Three pinions on one sliding hub select the speed in a grinder's table gearbox. Yours is the one at the hub's free end, from which I measure.

The hub is 40.05 mm in diameter there. Its 25 mm bore has a keyway that reaches 15.8 from the axis. The next pinion, 96 mm across, starts at 22. Yours works from 0 to 20, with a 48-tooth wheel of module 3, 20 degrees, 20 wide and 150 mm across, on a shaft 108 mm away.

To reach another speed, the hub carries your pinion endwise past a second wheel on that shaft, 132 mm across, which must not be touched.

The hub turns at 1,160 rpm with 18.1 N m, doubled while the motor starts. The operator shifts at standstill and often meets tooth on tooth. Everything is splashed with gear oil. Plan on 40 pinions a year.

The wheel's 48 teeth and the 108 mm centres leave 24 teeth for this pinion. Over the tips it measures 78 mm, so it passes the 132 mm wheel with 108 - 66 - 39 = 3 mm to spare.

The hub is only 4.2 mm thick over its keyway, too thin for a second key on its outside. The pinion is therefore shrunk on: its bore is ground to 40 mm, 0.05 mm under the hub. By estimate that grips with about 350 N m, to be tested, against 36 N m at starting. The rim can take it, with 12 mm of steel between bore and tooth roots.

Next to the 20 mm of teeth is a collar 50 mm across and 2 mm long. It holds the 96 mm pinion off, which would otherwise run flush against the side of the 48-tooth wheel and catch it.

Tooth ends that often meet need hard surfaces and a core that won't chip, hence 16MnCr5, hobbed and case-hardened. The tips have 1 mm chamfers. Those alone would leave the teeth square across their thickness, to enter the wheel only where a gap lines up within the backlash, a few tenths of a millimetre. So the tooth ends at the hub's free end, which enter first, are also milled to a roof across their thickness over the last 2 mm, ahead of hardening. The ridge is rounded to 1 mm, and the 35-degree slopes turn the pinion aside into the gap.

I ask the 48-tooth wheel's designer for the same 2 mm roof on the side where the pinion enters: left square, its teeth fill 4.5 of every 9.4 mm round the pitch circle and would still stop the pinion about every second time. With both, only a ridge that meets a ridge almost head-on still stops it. The two roofs leave 16 of the 20 mm in full mesh. At starting these carry 1,000 N, with some 60 N/mm² at the tooth roots, which is little for this steel.

The model, in build123d:

```python
"""Middle pinion."""

from math import acos, atan2, cos, degrees, hypot, pi, radians, sin, tan
from build123d import *

GEAR_MODULE, GEAR_FACE, GEAR_STEP, BACKLASH = 3, 20, 22, 0.08  # backlash in modules
MIDDLE = (24, 48, 130)
ADD = Mode.ADD
CUT = Mode.SUBTRACT
UP = (0, 0, 1)
RIGHT = (1, 0, 0)
FORE = (0, -1, 0)
AFT = (0, 1, 0)


def front(x, y, z):
    """A frame on a face that looks to the front: z out of the face, y up. Likewise right, on a face that looks to the right."""
    return Location(Plane((x, y, z), RIGHT, FORE))


def right(x, y, z):
    return Location(Plane((x, y, z), AFT, RIGHT))


def lift(z):
    return Pos(0, 0, z)


def spin(angle):
    return Location((0, 0, 0), UP, angle)


def polar(r, angle):
    return r * cos(radians(angle)), r * sin(radians(angle))


def across(size):
    return -size / 2, size / 2


FLOOR = Location()
KEYS = {20: (6, 6, 3.5), 24: (8, 7, 4), 25: (8, 7, 4), 28: (8, 7, 4), 30: (8, 7, 4), 35: (10, 8, 5), 40: (12, 8, 5), 50: (14, 9, 5.5), 60: (18, 11, 7), 90: (25, 14, 9), 110: (28, 16, 10)}  # DIN 6885


def rounded_path(points, radii, closed):
    """Lines through the points, with an arc of the given radius at each corner."""
    stations = []
    for k, (p, r) in enumerate(zip(points, radii)):
        if not r:
            stations.append([p])
            continue
        a, b = (points[k - 1] - p).normalized(), (points[(k + 1) % len(points)] - p).normalized()
        half = acos(a.dot(b)) / 2
        stations.append([p + a * (r / tan(half)), p + (a + b).normalized() * (r / sin(half) - r), p + b * (r / tan(half))])
    edges = []
    for k, here in enumerate(stations):
        after = stations[(k + 1) % len(stations)][0]
        if len(here) == 3:
            edges.append(Edge.make_three_point_arc(*here))
        if (closed or k < len(stations) - 1) and (after - here[-1]).length > 1e-6:
            edges.append(Edge.make_line(here[-1], after))
    return Wire(edges)


def outline(corners):
    """A face from corners (u, v) or (u, v, radius)."""
    return Face(rounded_path([Vector(*c[:2]) for c in corners], [c[2] if len(c) > 2 else 0 for c in corners], True))


def oblong(us, vs, r=0):
    return [(us[0], vs[0], r), (us[1], vs[0], r), (us[1], vs[1], r), (us[0], vs[1], r)]


def prism(axis, section, span, mode=ADD, at=FLOOR):
    """Extrudes a section along x (drawn in y, z), y (drawn in x, z) or z (drawn in x, y)."""
    face = outline(section) if isinstance(section, list) else section
    frame = at * {"x": right(span[0], 0, 0), "y": front(0, span[1], 0), "z": lift(span[0])}[axis]
    extrude(face.moved(frame), span[1] - span[0], dir=Plane(frame).z_dir, mode=mode)


def block(xs, ys, zs, mode=ADD, r=0, at=FLOOR):
    prism("z", oblong(sorted(xs), sorted(ys), r), zs, mode, at)


def disc(d, zs, mode=ADD, at=FLOOR):
    """A cylinder along z of the frame, or of each frame in a list."""
    add([Solid.make_cylinder(d / 2, zs[1] - zs[0], Plane(frame * lift(zs[0]))) for frame in (at if isinstance(at, list) else [at])], mode=mode)


def turned(profile, mode=ADD, at=FLOOR, arc=360):
    """Revolves a section (r, z) about z; a part of a turn lies evenly about x."""
    revolve(outline(profile).moved(at * spin(-(arc % 360) / 2) * front(0, 0, 0)), Axis(at.position, Plane(at).z_dir), arc, mode=mode)


def chamfered(profile, c):
    """An anticlockwise section (r, z) with a chamfer on each outer corner that has room for it."""
    points, corners = [Vector(p) for p in profile], []
    for before, p, after in zip(points[-1:] + points, points, points[1:] + points[:1]):
        a, b = before - p, after - p
        outer = p.X > 0 and a.cross(b).Z < 0 and min(a.length, b.length) > 2 * c
        corners += [p + v.normalized() * c for v in (a, b)] if outer else [p]
    return [(p.X, p.Y) for p in corners]


def stepped(start, steps, bore=0, mode=ADD, at=FLOOR, edge=0):
    """A turned body from z = start through steps (diameter, z at its end), with chamfers of edge."""
    profile, z = [(bore / 2, start)], start
    for d, end in steps:
        profile += [(d / 2, z), (d / 2, end)]
        z = end
    profile.append((bore / 2, z))
    turned(chamfered(profile, edge) if edge else profile, mode, at)


def keyed_bore(d, zs, play=0):
    width, height, depth = KEYS[d]
    disc(d, zs, CUT)
    block((0, d / 2 - depth + height + 0.3), across(width + play), zs, CUT)


def gear_outline(module, teeth, phase=0, backlash=BACKLASH, addendum=1):
    """Involute teeth of 20 degrees with the root fillets that a hob leaves, one of them centred at the angle phase; backlash in modules."""
    pitch, slope, step, nose = module * teeth / 2, tan(radians(20)), 360 / teeth, 0.2 * module
    base, root, tip = pitch * cos(radians(20)), pitch - 1.25 * module, pitch + addendum * module
    corner = module * (pi / 2 + backlash) / 2 - (pitch - root) * slope - nose * tan(radians(35))

    def flank(r):
        roll = acos(min(base / r, 1))
        return r, degrees((pi / 2 - backlash) / teeth + slope - radians(20) - tan(roll) + roll)

    def fillet_at(lean):
        rolled, (down, aside) = (pitch - root - nose) * tan(radians(lean)), polar(nose, lean)
        return hypot(root + nose - down, rolled + aside), step / 2 - degrees(atan2(rolled + aside, root + nose - down) + (corner - rolled) / pitch)

    foot, land, gap, leans = fillet_at(70)[0], flank(tip)[1], fillet_at(0)[1], (0, 35, 55, 64) if teeth < 25 else (0, 48)
    points = [*map(fillet_at, leans), *(flank(foot + (tip - foot) * k / len(leans)) for k in range(len(leans) + 1))]
    curves = [points[k:k + 3] for k in range(0, len(points) - 1, 2)]
    tooth = [*([(r, side * a) for r, a in curve] for curve in curves for side in (-1, 1)), [(tip, a) for a in (-land, 0, land)], [(root, a) for a in (gap, step / 2, step - gap)]]
    return Face(Wire([Edge.make_three_point_arc(*(polar(r, phase + step * k + a) for r, a in arc)) for k in range(teeth) for arc in tooth]))


def cut_teeth(module, teeth, span, phase=0):
    """Cuts the gaps into a turned blank."""
    prism("z", Face(Wire.make_circle(module * (teeth / 2 + 2)), [gear_outline(module, teeth, phase, addendum=1.1).outer_wire()]), span, CUT)


teeth = MIDDLE[0]
driver = True
bore = 40
before = ()
after = [(50, GEAR_STEP)]
slides = False
TOOTH_END = [(-4, -1), (4, -1), (4, 2.8), (0, 0, 1), (-4, 2.8)]  # cut away round a tooth's entering end, to leave a roof with a rounded ridge

start = before[-1][1] if before else 0
with BuildPart() as p:
    stepped(0, [*before, (GEAR_MODULE * (teeth + 2), start + GEAR_FACE), *after], bore, edge=1)
    cut_teeth(GEAR_MODULE, teeth, (start, start + GEAR_FACE), 90 if driver else 180 / teeth - 90)
    for k in range(teeth):  # from just below the reach of the wheel's tips outward
        prism("x", TOOTH_END, (GEAR_MODULE * (teeth / 2 - 1.15), GEAR_MODULE * (teeth / 2 + 2)), CUT, spin(90 + 360 * k / teeth))
    if slides or not after:
        keyed_bore(bore, (0, 100), 0.06 * slides)

result = p.part
```
